Two rails of 40 mm square aluminium tube, and a pair of posts of the same tube at each end of them, form part of a white-painted cable frame; each pair stands 150 mm apart between centres. This part keeps the pairs at that distance, five times between the rails and twice between posts, and ends flush with their tops. At three of its seven places it also holds down a 3 mm sheet strip that lies across the rails, with one M4 screw from above in the middle. Strip, cable carrier and cables load it with less than 50 N. The year's need is 84 pieces.

The gap between the rails is 150 - 40 = 110 mm, so the tie is a 110 mm length of 40 mm square tube, sawn to length and TIG-welded between them. The same outside size as the rails keeps the tops flush, and the same 6061 alloy suits the weld.

I take a 5 mm wall where the load alone would need far less. The wall holds the M4 thread, and 5 mm gives seven turns; a 3 mm wall would give four. No rivet nut is needed. The threaded hole also lets the hot air out while both ends are being welded shut, so no separate vent is drilled. All seven ties get the thread, which leaves one piece to saw and store.

The model, in FreeCAD:

```python
"""Rack tie."""

import FreeCAD as App
import Part
from FreeCAD import Vector

TUBE, TAPPED_WALL = 40, 5
RACK_YS = (-40, 110)
RACK_GAP = RACK_YS[1] - RACK_YS[0] - TUBE


def rounded_bar(w, h, radius, length):
    """A solid bar along x with rounded long edges, its middle at the origin."""
    bar = Part.makeBox(length, w, h, Vector(-length / 2, -w / 2, -h / 2))
    long_edges = [e for e in bar.Edges if abs(e.BoundBox.XLength - length) < 0.01]
    return bar.makeFillet(radius, long_edges)


def box_tube(w, h, wall, length):
    """A length of hollow section along x, its middle at the origin."""
    outer = rounded_bar(w, h, 2 * wall, length)
    # The core runs out past both ends
    core = rounded_bar(w - 2 * wall, h - 2 * wall, wall, length + 2)
    return outer.cut(core)


length = RACK_GAP
taps = [(0, 0)]

tube = box_tube(TUBE, TUBE, TAPPED_WALL, length)
for x, y in taps:
    # From the hollow out through the top wall only
    tube = tube.cut(Part.makeCylinder(4 / 2, TUBE / 2 + 1, Vector(x, y, 0)))

result = tube
Part.show(result)
```
